Close the lower front of an instrument tower that leans back 15°. Heights run up the front from its bottom edge. The opening in the cover is 136 mm wide with 16 mm inside corners at the bottom; the cover's floor is 2 mm thick, and on it lies a tongue, 80 wide and 3 thick, that shows at the middle. The top must end level with a ledge at 55.2 mm. Behind, from height 30 up, a steel sheet stands 4 mm back from the cover's rim, with 4 mm holes at x ±54, height 37, reachable from its rear. The panel must stay behind the rim, show no screw heads, and take a push of the hand. It is wiped often. 200 are needed a year.

A flat cover with a clean face calls for sheet and hidden fixings. I use 2 mm aluminium 5052, laser-cut, drilled and powder-coated. Lying on the steel sheet, its face is 2 mm behind the rim, and the sheet backs its upper half against a push.

Two 3 mm holes at x ±54 take flush clinch studs, pressed in before coating so that the powder hides them. Their nuts go on from behind, and the 4 mm holes leave room to centre the panel.

It is 134 mm wide, for a seam of 1 mm at each side, with 16 mm corners. Because the panel leans, its back lower edge dips by about 1 mm. The bottom therefore starts at height 3.8, which leaves 0.6 over the floor. The notch for the tongue is 81.2 wide and 3.1 deep, with the same 0.6 round it.

The model, in CadQuery:

```python
"""Lower panel."""

import math
import cadquery as cq

LEAN = 15
WIDTH = 140
CORNER = 18
WALL = 2  # the cover's sheet
RECESS = 2
PANEL_GAP = 1
FLOOR_GAP = 0.6
PANEL_WIDTH = WIDTH - 2 * (WALL + PANEL_GAP)
PANEL_CORNER = CORNER - WALL - PANEL_GAP
CASSETTE_FROM = 56
CASSETTE_GAP = 0.8
FLOOR_T, TONGUE_WIDTH = 3, 80
LEDGE = CASSETTE_FROM - CASSETTE_GAP
LOWER_PANEL_T = 2
STUDS = [(x, 37) for x in (-54, 54)]  # clinched flush with the panel's face, and coated with it
STUD_D = 3
SIN, COS = math.sin(math.radians(LEAN)), math.cos(math.radians(LEAN))
ON_EDGE = (True, False, False)

bottom = (WALL + FLOOR_GAP + (RECESS + LOWER_PANEL_T) * SIN) / COS
tongue = cq.Workplane("XY").box(
    TONGUE_WIDTH + 2 * FLOOR_GAP, bottom + FLOOR_T / COS, LOWER_PANEL_T, centered=ON_EDGE
)
studs = cq.Workplane("XY").pushPoints(STUDS).circle(STUD_D / 2).extrude(LOWER_PANEL_T)
panel = (
    cq.Workplane("XY", origin=(0, bottom, 0))
    .box(PANEL_WIDTH, LEDGE - bottom, LOWER_PANEL_T, centered=ON_EDGE)
    .edges("|Z").edges("<Y")
    .fillet(PANEL_CORNER + PANEL_GAP)
    .cut(tongue)
    .cut(studs)
)

result = panel
```
